Yearly need: 1,000, one per servo. The part is the last intermediate shaft of the gear train and drives the output gear with up to 4.0 N m, in both directions, at 139 rpm, in grease.

Heights start at the lower bush's flange face, z = 0. The upper bush's flange face is at z = 11.85. Both bushes are bronze, with a 4 mm bore, 4 mm long; the bore has a 0.3 mm chamfer at the flange face.

The output gear stands 14 mm away: 29 teeth, module 0.7, pressure angle 20 degrees, shift -0.4, from z = 0.65 to 7.45. The stage ratio is 29:11. The tooth force there is 965 N.

A separate steel wheel, 4 mm thick, has to sit on this shaft from z = 7.75 to 11.75 and bring in the torque. Its own tooth force is 432 N, in the same direction as the other.

A profile shift of +0.4 keeps eleven teeth free of undercut, and it matches the output gear's. I cut them on a solid shaft: a bore for a 4 mm pin would leave only 1.25 mm under teeth 1.6 mm high.

The journals are 3.96 mm in diameter. The lower one carries about 730 N at 2.1 mm from its shoulder: 730 x 2.1 / 6.1 mm³ = 251 MPa. A 3 mm journal would see about 580 MPa. A 0.2 mm radius eases each shoulder.

Both journals are thinner than the 6.5 mm tooth root, so the hob runs right through. Over the top 4 mm the teeth are turned down to 8.4 mm. The wheel is pressed onto these stubs and driven by their flanks.

The body between the journals is 11.65 mm long, which leaves 0.2 mm of end play. The material is 16MnCr5, turned, hobbed and case-hardened; journals and wheel seat are ground last.

The part in OpenSCAD (millimetres):

```openscad
// Third pinion, of gear 3. z = 0 is the lower end of the teeth, at z = 0.1 in the brief's heights; the wheel's seat is at the top.
//
// The Z_ heights are those of the whole servo, and serve here only to give lengths.

$fn = 96;

eps = 0.01;
LEAD = 0.3;  // lead-in of seats and edge break
FLOAT = 0.1;  // end play at each thrust face
RUN = 0.04;  // off the journals in their bushes; pressing a bush in takes up 0.01 of it
COVER_H = 5;
MIDDLE_H = 32;
Z_BASE = 0.6;
Z_LOW = Z_BASE + COVER_H;  // lower joint
Z_JOINT = Z_LOW + MIDDLE_H;  // upper joint
Z_VAULT = 50.2;
PRESSURE_ANGLE = 20;
BACKLASH = 0.02;  // the backlash comes off each gear's tooth thickness
PINION = [0.7, 11, 0.4];  // module, teeth, profile shift
BUSH_BORE = 4;
BUSH_L = 3.6;
BUSH_FLANGE_T = 0.4;
JOURNAL_R = 0.2;  // radius at the journals' shoulders
STUB_D = 8.4;  // the pinion's teeth are turned down to this where the wheel sits
STUB_L = 4;
DECK_PLAY = 0.05;
Z_DECK_TOP = Z_JOINT - DECK_PLAY;
Z_LOW_SEAT = Z_DECK_TOP;
Z_HIGH_SEAT = Z_VAULT;
Z_GEAR = Z_LOW_SEAT + BUSH_FLANGE_T + FLOAT;
PINION_L = Z_HIGH_SEAT - BUSH_FLANGE_T - FLOAT - Z_GEAR;
SPLINE_STEPS = 4;  // facets between two points of a flank

function polar(r, angle) = r * [cos(angle), sin(angle)];

function tip_d(gear) = gear[0] * (gear[1] + 2 + 2 * gear[2]);

function root_d(gear) = gear[0] * (gear[1] - 2.5 + 2 * gear[2]);

function involute(angle) = tan(angle) * 180 / PI - angle;

// Half the angle that an involute tooth fills at radius r.
function half_tooth(gear, r, angle = PRESSURE_ANGLE) =
    let (
        m = gear[0], teeth = gear[1], shift = gear[2],
        at_r = acos(min(1, m * teeth / 2 * cos(angle) / r)),
        thick = m * (PI / 2 + 2 * shift * tan(angle)) - BACKLASH
    )
    thick / (m * teeth) * 180 / PI + involute(angle) - involute(at_r);

// Slope at point a of the cubic through points a, b, c and d.
function slope_term(p, t, a, j, m, n) =
    (p[j] - p[a]) / (t[j] - t[a])
    * ((t[a] - t[m]) * (t[a] - t[n]) / ((t[j] - t[m]) * (t[j] - t[n])));
function end_slope(p, t, a, b, c, d) =
    slope_term(p, t, a, b, c, d) + slope_term(p, t, a, c, b, d) + slope_term(p, t, a, d, b, c);

// Slopes that make the curvature continuous, by relaxation; the end slopes stay.
function slopes(p, t, d, sweeps = 40) =
    sweeps == 0 ? d : slopes(p, t, [
        for (i = [0 : len(p) - 1])
            i == 0 || i == len(p) - 1 ? d[i] :
            let (g = t[i] - t[i - 1], h = t[i + 1] - t[i])
            (3 * (h / g * (p[i] - p[i - 1]) + g / h * (p[i + 1] - p[i]))
                - h * d[i - 1] - g * d[i + 1]) / (2 * (g + h))
    ], sweeps - 1);

// Cubic spline through the points p, at least four, as a point list.
function spline(p) =
    let (
        last = len(p) - 1,
        t = [for (i = 0, s = 0; i <= last;
                  s = s + (i < last ? norm(p[i + 1] - p[i]) : 0), i = i + 1) s],
        start = [for (i = [0 : last])
            i == 0 ? end_slope(p, t, 0, 1, 2, 3) :
            i == last ? end_slope(p, t, last, last - 1, last - 2, last - 3) : [0, 0]],
        d = slopes(p, t, start)
    )
    [
        for (i = [0 : last - 1], j = [0 : SPLINE_STEPS - 1])
            let (u = j / SPLINE_STEPS, v = 1 - u, h = t[i + 1] - t[i])
            p[i] * ((1 + 2 * u) * v * v) + p[i + 1] * (u * u * (3 - 2 * u))
                + h * (d[i] * (u * v * v) - d[i + 1] * (u * u * v)),
        p[last]
    ];

function turned(p, angle) =
    [p[0] * cos(angle) - p[1] * sin(angle), p[0] * sin(angle) + p[1] * cos(angle)];

function arc(centre, r, from, to, steps = 6) =
    [for (i = [0 : steps]) centre + polar(r, from + (to - from) * i / steps)];

// A spur gear's outline, one tooth on +x.
module toothed(gear) {
    teeth = gear[1];
    root = root_d(gear) / 2;
    tip = tip_d(gear) / 2;
    step = 360 / teeth;
    radii = [for (k = [0.1, 0.25, 0.45, 0.7, 1]) root + (tip - root) * k];
    root_half = (half_tooth(gear, radii[0]) + step / 2) / 2;  // root fillet
    flank = spline([polar(root, root_half), for (r = radii) polar(r, half_tooth(gear, r))]);
    tooth = [
        for (p = flank) [p[0], -p[1]],
        [tip, 0],
        for (i = [len(flank) - 1 : -1 : 0]) flank[i],
        polar(root, step / 2)
    ];
    polygon([for (k = [0 : teeth - 1], p = tooth) turned(p, k * step)]);
}

// journal lengths below and above the teeth
below = BUSH_FLANGE_T + BUSH_L;
above = below;
// where the wheel sits
seat_from = PINION_L - STUB_L;
seat_to = PINION_L;
length = PINION_L;
journal = (BUSH_BORE - RUN) / 2;
tip = tip_d(PINION) / 2;

// blank: the wheel's seat, the teeth's length, and a journal at each end
module blank() {
    rotate_extrude()
        polygon(concat(
            [[0, -below], [journal - LEAD, -below], [journal, -below + LEAD]],
            arc([journal + JOURNAL_R, -JOURNAL_R], JOURNAL_R, 180, 90),
            [
                [tip + LEAD, 0], [tip + LEAD, seat_from],
                [STUB_D / 2, seat_from], [STUB_D / 2, seat_to - LEAD],
                [STUB_D / 2 - LEAD, seat_to]
            ],
            arc([journal + JOURNAL_R, seat_to + JOURNAL_R], JOURNAL_R, 270, 180),
            [
                [journal, length + above - LEAD], [journal - LEAD, length + above],
                [0, length + above]
            ]
        ));
}

intersection() {
    blank();
    // the hob runs right through
    translate([0, 0, -below - eps])
        linear_extrude(below + length + above + 2 * eps)
            toothed(PINION);
}
```
